Needed 200,000 times a year, this back half of a toy robot's head closes on the front half at z = 0 (x sideways, y up, z forward from the head's centre), on an outline 65 wide and 68 high, with 4 mm bosses for 2 x 6 mm screws waiting at z 12, x ±14, y 24 and -25.5. It carries the main board, whose rear face is at z -11.5 with screw holes at (±19.8, -4.5) and (±8.8, -17.5) and 1.7 mm locating holes at (±17.5, 14), a USB-C socket at (0, -16.5) with its mouth at z -19 and a body of 8.9 x 3.2, and a 6 mm push button at (15.2, -12.6), and it must admit a plug grip of 12.35 x 6.5; a 28 mm speaker also fires out through it, centred at y 5 with its front at z -20.5. Plug and button may be pushed with 25 N, and the shell shares the seats of the arms, neck, ear cups and headband tabs on the seam.

The board, speaker and sockets all want posts at exact depths, so this is an injection moulding in white ABS with a 2 mm wall, drawn straight off along z.

The screws go in from behind, where they do not show from the front. Tubes run right through the head to the front half's bosses at z 12. The screw seat leaves 1.6 mm of plastic, so a 6 mm screw bites 4.4.

Four 4 mm bosses carry the board. The push on plug or button goes through their screws into the shell. The plug's grip is wider than the socket, so the shell is sunk to z -19 in a recess that measures 13.1 x 7.1 at its floor. The floor is 1.2 mm thick with a 9.4 x 3.6 slot, and the mouth ends flush with it.

A 28.3 mm ring centres the speaker behind seven slots, 1.6 mm wide at 3.2 pitch. A slot beside the button's hole keeps its cap from turning.

CAD program (CadQuery, mm):

```python
"""Rear shell."""

import math
import cadquery as cq

DRAFT, BOSS_DRAFT = 0.7, 1  # ribs and cores; round bosses
CONE = 0.025  # slope of round faces that stand across a parting
PLAY, RUN = 0.1, 0.2  # clearance of moulded fits: on each side, and across
CORD, SQUEEZE = 1.5, 0.22  # the O-rings that brake the joints; 15 to 29% at 0.1 of scatter
RING_GAP = CORD * (1 - SQUEEZE)
RAMP, RAMP_L = 0.5, 1.4  # at each half seat's edge: it squeezes the ring at 20 degrees as the peg is laid in
ROOT, LEAD_IN, FLANGE = 0.5, 0.35, 1.3  # radius at a peg's root, chamfer of its bore, thickness of the flange behind its ring
SHELL_PILOT = 1.6
SHELL_CLEAR = 2.2
SHELL_RECESS = 4.2
SCREW_SEAT = 1.6  # plastic under a screw's head
SHOULDER_X, SHOULDER_Y, SHOULDER_DROP = 32.4, -20.9, 25  # the collar's face, from the head's centre; degrees below level
HEAD_WALL = 2
EQUATOR = (32.5, -33.6, 34.4, 3, 2.6, 0)
REAR_DEPTH, REAR_FULLNESS = 26.8, 2.6
LIP, LIP_HEIGHT = 0.9, 1.2
HEAD_SCREWS = [(x, y) for x in (-14, 14) for y in (24, -25.5)]
BOSS, TUBE, BOSS_Z = 4, 6.6, 12  # screw boss, the tube that meets it, and where they meet
COLLAR, COLLAR_BLEND = 12.6, 1.2
SHOULDER_PEG = 6.5
COLLAR_WALL = 3
SHOULDER_TAIL, TAIL_RIB, TAIL_BOX = 8.6, 1.6, 10.6  # the peg's end, from the collar's face; the rib that it runs in, and the width between that rib's webs
NECK = 9
NECK_LENGTH = 2.9
NECK_LAND, NECK_Y = 14, -33.7  # the flat thrust faces of head and waist, and their height
RIB = 1.2
EAR_Y = 3.8
EAR_STEP = 22.4
BAND_TAB_AT = (25.4, 25.8)
BAND_TAB_ANGLE = 41
BAND_TAB = 5
BAND_TAB_W = 3
MAIN_BOARD = 1.6
MAIN_Z = -9.9
MAIN_SCREWS = [(s * x, y) for x, y in ((19.8, -4.5), (8.8, -17.5)) for s in (-1, 1)]  # the USB socket and the button each stand between two
MAIN_POSTS, MAIN_PEG = [(-17.5, 14), (17.5, 14)], 1.5
USB_AT, USB_HEIGHT = (0, -16.5), 7.5
USB_OPENING = (9.4, 3.6)
USB_RELIEF = (13.3, 7.3)
USB_RELIEF_R = 1
BUTTON_AT = (15.2, -12.6)
BUTTON = 6
BUTTON_GUIDE = -20.3
BUTTON_KEY = 1.2
SPEAKER_Y, SPEAKER_Z, SPEAKER_SEAT = 5, -20.5, 28.3
SPEAKER_D = 28
SPEAKER_RIM = 2
GRILLE, GRILLE_SLOT, GRILLE_PITCH = 23, 1.6, 3.2


def oval(z, half, low, high, n_low, n_high, mid, count=40):
    """A closed outline at height z, even about x = 0. Fullness 2 is an ellipse, 3 is full, 6 is nearly square."""
    points = []
    for k in range(count):
        t = 2 * math.pi * (k + count // 8 + 0.5) / count
        c, s = math.cos(t), math.sin(t)
        n, reach = (n_high, high - mid) if s > 0 else (n_low, mid - low)
        r = (abs(c) ** n + abs(s) ** n) ** (-1 / n)
        points.append(cq.Vector(half * r * c, mid + reach * r * s, z))
    edge = cq.Edge.makeSpline(points, periodic=True, parameters=list(range(count + 1)))
    return cq.Wire.assembleEdges([edge])


def inset(outline, by):
    half, low, high, *rest = outline
    return (half - by, low + by, high - by, *rest)


def post(at, d, z0, z1, draft=BOSS_DRAFT):
    """A round post at each point, d across at z0, that grows by its draft toward z1."""
    height = abs(z1 - z0)
    way = cq.Location(cq.Plane((0, 0, z0), (0, 1, 0), (0, 0, z1 - z0)))
    if draft:
        solid = cq.Solid.makeCone(d / 2, d / 2 + height * math.tan(math.radians(draft)), height)
    else:
        solid = cq.Solid.makeCylinder(d / 2, height)
    return cq.Workplane().pushPoints(at).eachpoint(lambda loc: solid.moved(loc * way))


def pilot(at, d, z0, z1):
    """The cored holes for tapping screws, with their mouths at z0."""
    return post(at, d + 0.06, z0, z1, -DRAFT)


def rounded_block(at, width, depth, corner, z, height):
    """A block with round corners that narrows by its draft from z upward."""
    profile = cq.Sketch().rect(width, depth).vertices().fillet(corner).reset()
    return cq.Workplane(origin=(*at, z)).placeSketch(profile).extrude(height, taper=DRAFT)


def turned(points, plane):
    """A profile of (along, radius), turned about the plane's x axis; a third number rounds that corner."""
    profile = cq.Sketch().polygon([p[:2] for p in points + points[:1]])
    for along, radius, round_by in (p for p in points if p[2:]):
        corner = cq.selectors.NearestToPointSelector((along, radius, 0))
        profile = profile.vertices(corner).fillet(round_by).reset()
    return cq.Workplane(plane).placeSketch(profile).revolve(360, (0, 0, 0), (1, 0, 0))


def peg_seat(d, wall, plane, tail=0, tail_d=0):
    """What is cut from both halves for a peg, d across, that turns in the seam: a chamfered bore, room for ring and flange, the tail's bore, and the ramps at the parting."""
    r, crown, gland, ring = (d + RUN) / 2, (d + CORD) / 2, d / 2 + CORD + 0.3, -wall - RING_GAP
    back = ring - FLANGE - 0.3
    bore = [(1, 0), (1, r + LEAD_IN), (0, r + LEAD_IN), (-LEAD_IN, r), (LEAD_IN - wall, r), (-wall - CONE * (r + LEAD_IN - crown), r + LEAD_IN), (-wall - CONE * (gland - crown), gland)]
    pocket = [(ring + 0.2, gland), (ring, gland - 0.2), (back + CONE * CORD, gland - 0.2)]
    end = [(back, (tail_d + RUN) / 2), (-tail - 0.5, (tail_d + RUN) / 2), (-tail - 0.6, 0)] if tail else [(back - CONE * crown, 0)]
    ramps = (
        cq.Workplane(cq.Plane(plane.origin, plane.xDir, plane.yDir * -1))
        .polyline([(RAMP - wall, 0), (-wall - RAMP / 2, 1.5 * RAMP_L), (-wall - RAMP / 2, -1.5 * RAMP_L)])
        .close()
        .extrude(gland, both=True)
        .intersect(turned([(0, 0), (0, gland - 0.05), (ring, gland - 0.05), (ring, 0)], plane))
    )
    return turned(bore + pocket + end, plane).add(ramps)


UPRIGHT = cq.Plane((0, 0, 0), (0, 1, 0), (0, 0, 1))  # turned profiles about the y axis


def shoulder_plane(side):
    """On the collar's face: x runs out along the arm."""
    drop = math.radians(SHOULDER_DROP)
    return cq.Plane((side * SHOULDER_X, SHOULDER_Y, 0), (side * math.cos(drop), -math.sin(drop), 0), (0, 0, 1))


def band_tab_place(side):
    return cq.Location((side * BAND_TAB_AT[0], BAND_TAB_AT[1], 0), (0, 0, 1), 90 - side * (90 - BAND_TAB_ANGLE))


def rear_skin(wall=0):
    """A smooth solid, lofted through ovals."""
    half, low, high, *rest = inset(EQUATOR, wall)
    rows = [(3, *inset(EQUATOR, wall - 0.06))] if wall else []
    for k in range(15):
        t = math.radians(86 * k / 14)
        r = (math.cos(t) ** REAR_FULLNESS + math.sin(t) ** REAR_FULLNESS) ** (-1 / REAR_FULLNESS)
        size = r * math.cos(t) * (1 - 0.015 * math.sin(t))
        rows.append((-(REAR_DEPTH - wall) * r * math.sin(t), half * size, low * size, high * size, *rest))
    return cq.Workplane(obj=cq.Solid.makeLoft([oval(*row) for row in rows[::-1]]))


def lip_plate(play):
    """The seam's lip and all within it; it stops short of ears, shoulders, neck and headband tabs."""
    outline = oval(-LIP_HEIGHT, *inset(EQUATOR, HEAD_WALL - LIP - play))
    plate = cq.Workplane(obj=cq.Solid.extrudeLinear(outline, [], cq.Vector(0, 0, LIP_HEIGHT + 0.5)))
    return (
        plate
        .cut(cq.Workplane().pushPoints([(-34, 0), (34, 0)]).box(2 * (34 - 21 - play), 80, 10))
        .cut(cq.Workplane(origin=(0, EQUATOR[1], 0)).box(2 * (10.5 - play), 14, 10))
    )


def seam_openings():
    """What passes through the seam: ear cups, shoulder pegs, neck and the headband's tabs."""
    tools = peg_seat(NECK, NECK_LENGTH, cq.Plane((0, NECK_Y, 0), (0, -1, 0), (0, 0, 1)))
    for side in (-1, 1):
        ear = cq.Plane((side * 24, EAR_Y, 0), (0, 1, 0), (side, 0, 0))
        tools.add(cq.Workplane(ear).circle(EAR_STEP / 2 + PLAY).extrude(12))
        tools.add(peg_seat(SHOULDER_PEG, COLLAR_WALL, shoulder_plane(side), SHOULDER_TAIL, SHOULDER_PEG))
        tab = cq.Solid.makeBox(6, BAND_TAB + 2 * PLAY, BAND_TAB_W + RUN, cq.Vector(-4, -BAND_TAB / 2 - PLAY, -BAND_TAB_W / 2 - PLAY))
        tools.add(tab.moved(band_tab_place(side)))
    return tools


def collar(side):
    r, root = COLLAR / 2, SHOULDER_PEG / 2 + ROOT
    return turned([(CONE * root, 0), (-CONE * (r - root), r, 0.5), (-7, r + 0.2), (-7, 0)], shoulder_plane(side))


def shell_body(half):
    """A shell's outside: the collars blend into it, and a flat land under it runs on the waist's."""
    land = turned([(NECK_Y, 0), (NECK_Y, NECK_LAND / 2), (NECK_Y + 1.2, NECK_LAND / 2 + 1), (NECK_Y + 1.2, 0)], UPRIGHT)
    body = (
        collar(-1)
        .union(collar(1))
        .union(land)
        .cut(cq.Workplane().box(100, 100, 20, centered=(True, True, False)))
        .union(half)
    )
    barrels = [edge for face in body.faces("%CONE").vals() if abs(face.Center().x) > NECK_LAND for edge in face.Edges()]
    blends = [edge for edge in body.faces("%BSPLINE").edges().vals() if any(edge.isSame(other) for other in barrels)]
    return body.newObject(blends).fillet(COLLAR_BLEND)


def seat_ribs(depth):
    """The pad under the neck's ring, and at each shoulder the rib for the peg's tail with its two webs."""
    grow = abs(depth) * math.tan(math.radians(DRAFT))

    def tail_outline(g):
        outer, inner = TAIL_BOX / 2 + RIB + g, TAIL_BOX / 2 - g
        back, front = -SHOULDER_TAIL - g, TAIL_RIB - SHOULDER_TAIL + g
        return [(g, outer), (back, outer), (back, -outer), (g, -outer), (g, -inner), (front, -inner), (front, inner), (g, inner)]

    ribs = (
        cq.Workplane(origin=(0, NECK_Y + NECK_LENGTH + 0.15 - 2.5 / 2, 0))
        .rect(2 * NECK, 2.5)
        .workplane(offset=depth)
        .rect(2 * NECK + 2 * grow, 2.5 + 2 * grow)
        .loft(ruled=True)
    )
    for side in (-1, 1):
        ribs.add(
            cq.Workplane(shoulder_plane(side))
            .polyline(tail_outline(0))
            .close()
            .workplane(offset=depth)
            .polyline(tail_outline(grow))
            .close()
            .loft(ruled=True)
        )
    return ribs


def rear_recesses():
    """What is sunk into the rear shell from outside: four screw wells and the room for the USB plug."""
    wells = post(HEAD_SCREWS, SHELL_RECESS, BOSS_Z - SCREW_SEAT, -REAR_DEPTH - 2)
    return wells.add(rounded_block(USB_AT, *USB_RELIEF, USB_RELIEF_R, -REAR_DEPTH - 2, REAR_DEPTH + 2 + MAIN_Z - MAIN_BOARD - USB_HEIGHT))


def make_rear_shell():
    board_z, mouth_z = MAIN_Z - MAIN_BOARD, MAIN_Z - MAIN_BOARD - USB_HEIGHT
    speaker = [(0, SPEAKER_Y)]
    inside = (
        post(speaker, SPEAKER_SEAT + 2 * RIB, SPEAKER_Z + 2, -REAR_DEPTH)  # the speaker's ring
        .cut(post(speaker, SPEAKER_SEAT, SPEAKER_Z, SPEAKER_Z + 3))
        .cut(post(speaker, SPEAKER_D - 2 * SPEAKER_RIM + 1, -REAR_DEPTH, SPEAKER_Z + 1))
        .union(post(MAIN_SCREWS, BOSS, board_z, -REAR_DEPTH))
        .union(post(MAIN_POSTS, 2 * MAIN_PEG, board_z, -REAR_DEPTH))
        .union(post(MAIN_POSTS, MAIN_PEG, board_z - 1, MAIN_Z + 0.5, 0))
        .union(rounded_block(USB_AT, USB_RELIEF[0] + 2.7, USB_RELIEF[1] + 2.7, USB_RELIEF_R + 1.3, -REAR_DEPTH, REAR_DEPTH + mouth_z + RIB))
        .union(post([BUTTON_AT], BUTTON + 2.8, BUTTON_GUIDE, -REAR_DEPTH))
        .union(post(HEAD_SCREWS, TUBE, BOSS_Z, -REAR_DEPTH))
        .union(seat_ribs(-REAR_DEPTH))
        .intersect(rear_skin(HEAD_WALL / 2).union(cq.Workplane().box(40, 60, BOSS_Z + 1, centered=(True, True, False))))
    )
    pilots = rear_skin(HEAD_WALL - 0.2).intersect(pilot(MAIN_SCREWS, SHELL_PILOT, board_z, -REAR_DEPTH))  # cored down to the wall
    shell = (
        shell_body(rear_skin())
        .cut(lip_plate(PLAY))
        .cut(rear_skin(HEAD_WALL))
        .union(inside)
        .cut(seam_openings())
        .cut(rear_recesses())
        .cut(pilots)
        .cut(post(HEAD_SCREWS, SHELL_CLEAR, 0, BOSS_Z + 1, 0))
        .cut(post([BUTTON_AT], BUTTON + 0.6, -REAR_DEPTH, board_z))
    )
    # the slot that clocks the cap
    shell = shell.cut(
        cq.Workplane(origin=(BUTTON_AT[0] - BUTTON / 2, BUTTON_AT[1], BUTTON_GUIDE)).box(3.6, BUTTON_KEY + 0.4, 3.6)
    )
    openings = cq.Workplane(origin=(0, 0, SPEAKER_Z + 3)).moveTo(*USB_AT).slot2D(*USB_OPENING)
    for k in range(-3, 4):  # the grille
        length = 2 * math.sqrt((GRILLE / 2) ** 2 - (k * GRILLE_PITCH) ** 2)
        openings = openings.moveTo(0, SPEAKER_Y + k * GRILLE_PITCH).slot2D(length, GRILLE_SLOT)
    return shell.cut(openings.extrude(-12))


result = make_rear_shell()
```
